In a robot's thumb, a small gearmotor turns a wheel through this shaft. Distances z start at the motor's shoulder.
- Motor end: hollow output, 3 mm bore with a flat 1 mm from the axis, from z -1.4 up to 2.7; 597 rpm unloaded, 484 at the torque held for long and 363 at the peak, either way.
- Wheel: phosphor bronze, a sector with 12 of 28 teeth, module 0.5, 4 mm wide. Its axis crosses 10 mm from the shaft's, at z 13.2.
- The wheel must turn at 100°/s or more.
- Thrust bearings of 3 mm bore face each other at z 8.2 and 18.2. Plain 3 mm bearings lie at z 3 to 4.7 and 21.7 to 24.
- Torque at the wheel: 0.82 N m for long, 1.69 N m at peak.
- With the motor off, the thumb must not push the drive back. Greased friction is 0.1.
- It goes in through a bore of 8.1 mm.
- 1,000 a year.

The wheel's pitch radius is 7 mm, so a centre distance of 10 mm leaves 3 mm for the worm: a pitch diameter of 6 mm. With module 0.5 it is 7 mm over the thread and passes the 8.1 mm bore.

One start gives 597 × 6 / 28 = 128°/s unloaded and 484 × 6 / 28 = 104°/s at the torque held for long, fast enough; only at the peak does it fall short of 100°/s, with 363 × 6 / 28 = 78°/s. Its thread rises at 4.8°, below the 6.1° that friction holds, so it locks. Two starts would rise at 9.5° and run back, and a wheel with fewer teeth would lose torque. So for the peak the motor must change, not the worm: it needs a faster winding, which still gives 100 × 28 / 6 = 467 rpm at the peak torque. At the same 12 V that takes about 1.2 A instead of 1 A, and the motor's current limit must be raised to suit.

The thread is 8 mm long, about five turns, centred on the wheel. At the peak it is pushed along with 1.69 / 0.007 = 241 N, either way, so there is a shoulder at each end for a thrust bearing. They stand 0.02 mm closer than the bearings, as end play.

Steel flanks slide on bronze all the time. I use 16MnCr5, case-hardened for wear over a tough core, and polish the flanks. It is turned and the thread chased with a form tool. The 2.97 mm journals are ground after hardening.

The model, in FreeCAD:

```python
"""Worm. One start, right hand."""

import math
import FreeCAD as App
import Part
from FreeCAD import Vector

PIN_D = 3
PIN_PLAY = 0.03
BUSH_L = 2.3
LEAD_IN, CENTRE_HOLE = 0.2, 1.2
NOSE_L = 2.8
SHAFT_START, SHAFT_FLAT = -1, 1  # the worm enters the gearmotor's hollow output with a flat
THRUST_BEARING = (3, 8, 3.5)  # bore, outside, width: F3-8M, 590 N standing; one at each end of the worm
ADJUSTER_Z = 3
ADJUSTER_WEB = 1.7
END_PLAY = 0.02
SHOULDER = ADJUSTER_Z + ADJUSTER_WEB + THRUST_BEARING[2]
MODULE = 0.5
BACKLASH = 0.03
WORM_PITCH_D, WORM_L, WORM_NECK, WORM_SPAN = 6, 8, 4.6, 10
WORM_LEAD = math.pi * MODULE
WORM_MID = SHOULDER + WORM_SPAN / 2


def turned(*corners):
    """A body of revolution about Z through corners (radius, z)."""
    points = [Vector(0, r, z) for r, z in corners]
    face = Part.Face(Part.makePolygon(points + points[:1]))
    return face.revolve(Vector(0, 0, 0), Vector(0, 0, 1), 360)


def shaft_flat():
    return Part.makeBox(3 - SHAFT_FLAT, 6, NOSE_L + 0.1 - (SHAFT_START - 1), Vector(SHAFT_FLAT, -3, SHAFT_START - 1))


JOURNAL = (PIN_D - PIN_PLAY) / 2
DRIVEN_END = [(JOURNAL - 0.3, SHAFT_START), (JOURNAL, SHAFT_START + 0.3)]
WORM_R, WORM_ROOT_R = WORM_PITCH_D / 2 + MODULE, WORM_PITCH_D / 2 - 1.25 * MODULE
WORM_GAP = WORM_LEAD / 2 + BACKLASH - 2.5 * MODULE * math.tan(math.radians(20))  # width of the groove's floor
WORM_SEAT = SHOULDER + WORM_SPAN + THRUST_BEARING[2]
WORM_END = WORM_SEAT + BUSH_L
WORM_PROFILE = [*DRIVEN_END, (JOURNAL, SHOULDER + END_PLAY), (WORM_NECK / 2, SHOULDER + END_PLAY), (WORM_NECK / 2, WORM_MID - WORM_L / 2), (WORM_R, WORM_MID - WORM_L / 2), (WORM_R, WORM_MID + WORM_L / 2),
                (WORM_NECK / 2, WORM_MID + WORM_L / 2), (WORM_NECK / 2, SHOULDER + WORM_SPAN), (JOURNAL, SHOULDER + WORM_SPAN), (JOURNAL, WORM_END - LEAD_IN), (JOURNAL - LEAD_IN, WORM_END)]


def shaft(profile):
    """Its far end keeps the centre hole that it was turned on."""
    return turned((0, profile[0][1]), *profile, (CENTRE_HOLE / 2, profile[-1][1]), (0, profile[-1][1] - CENTRE_HOLE / 2))


wide = WORM_GAP / 2 + (WORM_R + 0.1 - WORM_ROOT_R) * math.tan(math.radians(20))
groove = Part.makePolygon([
    Vector(WORM_ROOT_R, 0, -WORM_GAP / 2),
    Vector(WORM_R + 0.1, 0, -wide),
    Vector(WORM_R + 0.1, 0, wide),
    Vector(WORM_ROOT_R, 0, WORM_GAP / 2),
    Vector(WORM_ROOT_R, 0, -WORM_GAP / 2),
])
helix = Part.Wire(Part.makeHelix(WORM_LEAD, WORM_LEAD, WORM_PITCH_D / 2))
one_turn = helix.makePipeShell([groove], True, True)

worm = shaft(WORM_PROFILE)
for k in range(-3, 3):
    worm = worm.cut(one_turn.translated(Vector(0, 0, WORM_MID + k * WORM_LEAD)))
worm = worm.cut(shaft_flat())

result = worm
Part.show(result)
```
